A ball screw on a machine slide is held at its motor end and guided at its far end. One design of bearing block should do both jobs.

- Motor end: two angular contact bearings, 15 × 32 × 9 mm each, side by side, clamped by a flat cap 42 mm square with a 27 mm hole and four 4.5 mm holes on a 30 mm square.
- Far end: one 15 × 32 × 9 mm ball bearing, free to shift along its seat.
- The screw's axis runs 24 mm above a milled floor. Directly under the axis the floor has a groove 30 mm wide and 2 mm deep.
- The channel in which the blocks stand is 108 mm wide. On one side of each block a stop for the slide stands in it, with its near face 36 mm from the axis.
- The slide passes over the blocks, 24 mm above the axis.
- For each block the floor has two M6 threads, 52 mm apart across the groove.
- Thrust: 1.4 kN lasting, 4.3 kN in short peaks.
- Volume: 240 a year.

Both blocks must share one line, so each has a tenon, 29.94 mm wide and 1.5 mm deep, that drops into the 30 mm groove. Bore and tenon are cut true to each other on the mill, from a C45 block 70 mm wide. That clears the stop by 1 mm, and the top, 22 mm above the axis, clears the slide by 2 mm.

The 32 mm seat is 17.6 mm deep behind a 4 mm lip. The bearing pair measures 18 mm, so it stands 0.4 mm proud and the cap clamps it. At the far end the single 9 mm bearing has 8.6 mm of free seat, enough for the screw to grow.

Two M8 × 35 screws of class 12.9, 52 mm apart, hold the block down. Their heads sink 17 mm into the top, which leaves nearly 4 mm of metal beside the bore. M6 screws of that class, at about 15 kN each, would hold 2 × 15 × 0.15 = 4.5 kN by friction. That is only just above the peak thrust, and even a torque wrench scatters by about 20%: at 12 kN each they would hold 3.6 kN, 0.7 kN short of the peak, and the block could slip in its holes. The M8 screws, tightened by torque wrench to 20 kN each, hold 2 × 20 × 0.15 = 6 kN, and 4.8 kN at the low end of the scatter. They could bear more, but they reach only 6 mm into the floor, and so short a thread in C45 strips at about 30 kN; the high end of the scatter is 24 kN. The floor's designer is asked for M8 threads in place of the M6, at the same places and at least 7 mm deep.

CAD program (OpenSCAD, mm):

```openscad
// Screw support.
//
// Holds the pair of 7002 at the motor end, and the floating 6002 at the other.
//
// The screw's axis is z, and y points up from it: the milled floor is y = -24. The lip's outer face is z = 0.

$fn = 96;
eps = 0.01;

PITCH = 0.7;       // M4
CLEAR = 9;         // M8
COUNTERBORE = 14;  // M8
LEAD_IN = 0.5;
FIT = 0.06;
NIP = 0.4;  // bearings stand out of their seat, so that the cap clamps them
SCREW_RISE = 16;
CHANNEL_DEEP = 8;
AXIS_H = SCREW_RISE + CHANNEL_DEEP;
// the groove in which both blocks stand; the tenon is a little narrower and shallower
TENON_W = 30;
TENON_H = 2;
SUPPORT_W = 70;
SUPPORT_LIP = 4;
SUPPORT_TOP = 22;
SUPPORT_PITCH = 52;
CAP_PITCH = 30;
BEARING_PAIR = 2 * 9;
SUPPORT_L = SUPPORT_LIP + BEARING_PAIR - NIP;
MOTOR_PLATE_EAR = 5;
SIDES = [-1, 1];

// A hole down from the origin, open at the top.
module drill(d, depth) {
    translate([0, 0, -depth])
        cylinder(d = d, h = depth + eps);
}

// The core hole runs two pitches past the thread.
module tap_blind(m, pitch, depth) {
    drill(m, depth);
    drill(m - pitch, depth + 2 * pitch);
}

module counterbore(sink, through) {
    drill(CLEAR, through + eps);
    drill(COUNTERBORE, sink);
}

// A bearing seat or pilot bore with its lead-in.
module seat(d, depth) {
    drill(d, depth);
    translate([0, 0, -LEAD_IN])
        cylinder(r1 = d / 2, r2 = d / 2 + LEAD_IN + eps, h = LEAD_IN + eps);
}

module screw_support() {
    difference() {
        union() {
            translate([-SUPPORT_W / 2, -AXIS_H, 0])
                cube([SUPPORT_W, AXIS_H + SUPPORT_TOP, SUPPORT_L]);
            translate([-(TENON_W - FIT) / 2, LEAD_IN - TENON_H - AXIS_H, 0])
                cube([TENON_W - FIT, AXIS_H + TENON_H - LEAD_IN, SUPPORT_L]);
        }

        translate([0, 0, SUPPORT_L])
            seat(32, SUPPORT_L - SUPPORT_LIP);
        translate([0, 0, -eps])
            cylinder(d = 27, h = SUPPORT_L);

        for (a = SIDES, b = SIDES)
            translate([a * CAP_PITCH / 2, b * CAP_PITCH / 2, SUPPORT_L])
                tap_blind(4, PITCH, 9);

        for (a = SIDES)
            translate([a * SUPPORT_PITCH / 2, SUPPORT_TOP, SUPPORT_L / 2])
                rotate([-90, 0, 0])
                    counterbore(SUPPORT_TOP - MOTOR_PLATE_EAR, SUPPORT_TOP + AXIS_H);
    }
}

screw_support();
```
